The power button of a pool cleaner sits on the roof of its dry box, and this part holds it there and keeps the water out, 2.5 m deep. All sizes are from the centre and floor of a round seat in that roof, 31.2 mm wide and 0.8 deep. In it lie a silicone seal, 26.6 mm across and 1.5 thick, and on that the rubber button, 23 mm across, with a flange 26.6 wide and 2 thick; both want squeezing by a fifth. Round the seat the roof is flat for 19 mm ahead and behind and 20 mm to each side. The outer cover's underside is 8.4 mm up, and its hole starts at about 31.5 mm and flares. 30,000 are needed a year.

Squeeze must not depend on how hard someone tightens a screw. The bezel is therefore a ring whose foot stands on the seat's floor, with a recess 2.8 mm deep for seal and flange. Together they are 3.5 mm thick, so they are always pressed by a fifth.

The ring is 31 mm outside and 9.6 high, so it stands in the cover's hole. Its bore of 23.6 to 23.8 mm leaves the button 0.3 mm or more to move freely.

Two ears take 3 mm screws and hide under the cover. Their holes lie 19 mm from the centre, and the ears end at 22.7, too far for the flat roof in any straight direction. On a 45 degree line they reach only about 17 mm each way and fit. PC-ABS, moulded, is stiff enough to hold the squeeze between two screws.

The part in CadQuery (millimetres):

```python
"""Button bezel. Screws in its two ears, under the shell, clamp dome and seal"""

import math
import cadquery as cq

SIDES = (1, -1)
CLEAR_3 = 3.4
BUTTON_D, BEZEL_D = 23, 31
BUTTON_SEAL_T = 1.5
BUTTON_FLANGE_T = 2
SQUEEZED = 0.8
BEZEL_EAR_R, BEZEL_EAR_ANGLE, BEZEL_EAR_T = 19, 45, 2.5
TOWER_SEAT = 0.8


def polar(r, degrees):
    return r * math.cos(math.radians(degrees)), r * math.sin(math.radians(degrees))


BEZEL_EARS = [polar(s * BEZEL_EAR_R, BEZEL_EAR_ANGLE) for s in SIDES]

r, out, recess = BUTTON_D / 2, BEZEL_D / 2, SQUEEZED * (BUTTON_SEAL_T + BUTTON_FLANGE_T)
ear = (
    cq.Workplane("XY")
    .box(BEZEL_EAR_R + 3.7 - (out - 1.2), 8, BEZEL_EAR_T, centered=(False, True, False))
    .edges("|Z and >X")
    .fillet(3.6)
    .translate((out - 1.2, 0, TOWER_SEAT))
)
bezel = (
    cq.Workplane("XZ")
    .polyline([(r + 2.2, 0), (out, 0), (out, TOWER_SEAT), (out - 0.15, 9), (out - 0.8, 9.6), (r + 1.4, 9.6), (r + 0.4, 8), (r + 0.3, recess), (r + 2.15, recess)])
    .close()
    .revolve(360, (0, 0, 0), (0, 1, 0))
)
for k in range(2):
    bezel = bezel.union(ear.rotate((0, 0, 0), (0, 0, 1), BEZEL_EAR_ANGLE + 180 * k))
bezel = bezel.cut(cq.Workplane("XY").pushPoints(BEZEL_EARS).circle(CLEAR_3 / 2).extrude(5))

result = bezel
```
